The supply cables of a painting arm plug into this panel on the back of its fixed base. Positions are (y, z) in mm: y across from the base's middle, z from its foot.

- Closes an opening y ±131, z 19 to 125. M5 threads at y −138, −10, 138 and z 12, 132.
- Encoder connector (113, 68): body 24 × 50, M3 screws 68 apart along z. Power connector (54, 72): 24 × 74, screws 94 apart.
- Round socket (−3, 50): body 28, M3 on a 29.4 square. Air union (6, 102): thread 20, held by a nut behind the panel.
- Circuit board inside: M3 spacers at y −91, −19 and z 78, 116.
- Battery holder, 72 × 36, passes through at (−85, 40). Its cover's M4: (−35, 23), (−35, 61), (−134, 38), (−103, 95).
- Spare opening under a 59 × 44 cover: M4 at y −80, −31 and z 79, 111.
- Earth screw M5 (−118, 115), with a nut inside for the earth wire.
- Screws go in from outside. Paint mist; 1,200 a year.

The panel is mostly holes in one plane, so it is laser-cut from mild steel and powder-coated. A change of connector then needs only a new cutting file.

Thickness follows from the threads. Connectors, covers and earth screw are all fixed from outside, and nuts behind the panel would be hard to hold. In 5 mm of steel an M5 thread has six turns and an M4 seven, so they are tapped straight into the sheet. Two nuts remain, on the air union and on the inner end of the earth screw; both are tightened before the panel is screwed on.

The outline, 292 × 135 mm, overlaps the base's opening by 14 to 15 mm all round. That leaves a closed rim for sealing and room for the six screws. The two connector windows, 26 × 52 and 26 × 76 mm, clear the bodies by 1 mm a side. The battery window is 78 × 41 mm, so the holder comes out without tilting. The spare opening is 37 × 26 mm, which leaves its cover a rim of 9 to 11 mm.

CAD program (OpenSCAD, mm):

```openscad
// Connector plate. Sizes and notes on other pieces belong to the rest of PLATES, which is not built here.

$fn = 96;
eps = 0.01;

function polar(radius, angle, centre = [0, 0]) = centre + radius * [cos(angle), sin(angle)];
function bolt_circle(d, count, start = 0, centre = [0, 0]) =
    [for (k = [0 : count - 1]) polar(d / 2, start + 360 * k / count, centre)];
function grid(us, vs) = [for (u = us, v = vs) [u, v]];

CLEAR_M5 = 5.5;
BASE_REAR = -243;
PLATE_SCREWS = grid([-138, -10, 138], [12, 132]);
USER_HOLE = 29;
USER_PITCH = 29.4;
AIR_HOLE = 22;

// outlines and windows: u0, u1, v0, v1, corner radius
PLATE = [-146, 146, 4, 139, 5];
PLATE_T = 5;
SOCKETS = [[[113, 68], 56, 68], [[54, 72], 80, 94]];  // encoder and power: centre, length of the housing, distance of its screws
BASE_USER = [-3, 50];
BASE_AIR = [6, 102];
EARTH = [-118, 115];
BASE_USER_SCREWS = bolt_circle(USER_PITCH * sqrt(2), 4, 45, BASE_USER);
BLANK_WINDOW = [-74, -37, 82, 108, 4];
BLANK_SCREWS = grid([-80, -31], [79, 111]);
BATTERY_WINDOW = [-124, -46, 21, 62, 3];
BATTERY_SCREWS = [[-35, 23], [-35, 61], [-134, 38], [-103, 95]];
BOARD_AT = [-55, 97];
BOARD_HOLES = grid([-36, 36], [-19, 19]);
STANDOFF_HOLE = 3.6;

SOCKET_SCREWS = [for (socket = SOCKETS, s = [-1, 1]) socket[0] + [0, s * socket[2] / 2]];
SOCKET_WINDOWS = [for (socket = SOCKETS)
    let (y = socket[0][0], z = socket[0][1], long = socket[1])
    [y - 13, y + 13, z - long / 2 + 2, z + long / 2 - 2, 2]];
STANDOFFS = [for (hole = BOARD_HOLES) BOARD_AT + hole];

module box(b) {
    r = b[4];
    translate([b[0] + r, b[2] + r])
        offset(r = r)
            square([b[1] - b[0] - 2 * r, b[3] - b[2] - 2 * r]);
}

module holes(spots, d) {
    for (spot = spots)
        translate(spot)
            circle(d = d);
}

module openings() {
    box(BLANK_WINDOW);
    box(BATTERY_WINDOW);
    for (window = SOCKET_WINDOWS)
        box(window);

    holes(PLATE_SCREWS, CLEAR_M5);
    holes(STANDOFFS, STANDOFF_HOLE);
    holes([BASE_USER], USER_HOLE);
    holes([BASE_AIR], AIR_HOLE);

    // threads
    holes(concat(SOCKET_SCREWS, BASE_USER_SCREWS), 3);
    holes(concat(BLANK_SCREWS, BATTERY_SCREWS), 4);
    holes([EARTH], 5);
}

translate([BASE_REAR - PLATE_T, 0, 0])
    rotate([90, 0, 90])
        difference() {
            linear_extrude(PLATE_T)
                box(PLATE);
            translate([0, 0, -eps])
                linear_extrude(PLATE_T + 2 * eps)
                    openings();
        }
```
